Loading door, grinder tray: the door weighs about 250 kg and its centre of mass is 1.25 m from the hinge line. The hinges sit on a thin sheet wall, backed by a light 60 mm box upright. Both end at the tray's rim, 350 mm above its floor. Your post stands behind them and takes the door's moment down to the floor.

Heights are from the tray's floor. The hinges are at 550, 1,205 and 1,860 mm, the top one reaching up to 1,955. The upright's flat back runs from 362 to 2,062 mm, and your post lies against it. The rim ends 4 mm short of that plane. At the foot, two gussets stand 100 mm apart and flank the post to a height of about 285 mm.

Behind the upright you have 270 mm before turning work comes near. A folded lip of the wall hangs down to 2,160 mm. Coolant wets everything. One post per machine, three a year.

The door pulls on the post with 250 × 9.81 × 1.25 = 3.1 kNm, and this moment swings round with the door. A square box is equally stiff both ways and resists twist, so I take a stock section in S235, saw it to length, weld it in and paint it with the tray.

**Section, 100 × 100 × 6 mm.** It fills the space between the gussets, so both can be welded to its sides. Its section modulus is about 62,000 mm³, which gives 3,100,000 / 62,000 = 50 MPa at the floor with the door in line with the wall, even if the light upright helps nothing. The 100 mm depth leaves 170 mm to the turning work.

**Length, 2,050 mm.** The tube starts on the floor, passes the rim with 4 mm to spare and ends 95 mm above the top hinge. It can thus be welded to the upright along the whole height where the hinges pull, and with its 4 mm cap it stays 106 mm below the wall's lip.

**Cap, 92 × 92 × 4 mm.** A tube left open at the top has no drain here. Coolant that falls in stays there, up to 16 litres of it, and rusts the inside, which the paint doesn't reach. So a plate is welded on the top all round before the post goes in. It lies 4 mm in from the tube's sides, and its corners are rounded to 8 mm to follow the tube's. This gives the weld an even ledge and keeps it clear of the upright.

The part in build123d (millimetres):

```python
"""Hinge post."""

from build123d import *

HINGE_POST = (100, 6, 2050)
CAP_T = 4  # the cap lies as far in from the tube's sides, for its weld
CUT = Mode.SUBTRACT


def both(half):
    return -half, half


def outline(points):
    """A face through (u, v) or (u, v, corner radius)."""
    with BuildSketch() as sketch:
        Polygon(*(p[:2] for p in points), align=None)
        for u, v, r in (p for p in points if len(p) > 2 and p[2]):
            fillet(sketch.vertices().sort_by_distance((u, v, 0))[0], r)
    return sketch.sketch


def prism(section, axis, start, end, mode=Mode.ADD):
    """Extrudes a face, or an outline's points: (y, z) along X, (x, z) along Y, (x, y) along Z."""
    plane, way = {"X": (Plane.YZ, Vector(1, 0, 0)), "Y": (Plane.XZ, Vector(0, 1, 0)), "Z": (Plane.XY, Vector(0, 0, 1))}[axis]
    face = outline(section) if isinstance(section, list) else section
    extrude(Pos(way * min(start, end)) * (plane * face), abs(end - start), dir=way, mode=mode)


def block(xs, ys, zs, mode=Mode.ADD, r=0, axis="Z"):
    """A box between two x, two y and two z; r rounds its edges along the axis."""
    us, vs, ws = {"X": (ys, zs, xs), "Y": (xs, zs, ys), "Z": (xs, ys, zs)}[axis]
    with BuildSketch() as sketch:
        with Locations((sum(us) / 2, sum(vs) / 2)):
            if r:
                RectangleRounded(abs(us[1] - us[0]), abs(vs[1] - vs[0]), r)
            else:
                Rectangle(abs(us[1] - us[0]), abs(vs[1] - vs[0]))
    prism(sketch.sketch, axis, *ws, mode)


height = HINGE_POST[2]

width, wall = HINGE_POST[:2]
with BuildPart() as post:
    block(both(width / 2), (0, width), (0, height), r=2 * wall)
    block(both(width / 2 - wall), (wall, width - wall), (0, height), CUT, r=wall)
    block(both(width / 2 - CAP_T), (CAP_T, width - CAP_T), (height, height + CAP_T), r=2 * wall - CAP_T)  # keeps coolant out

result = post.part
```
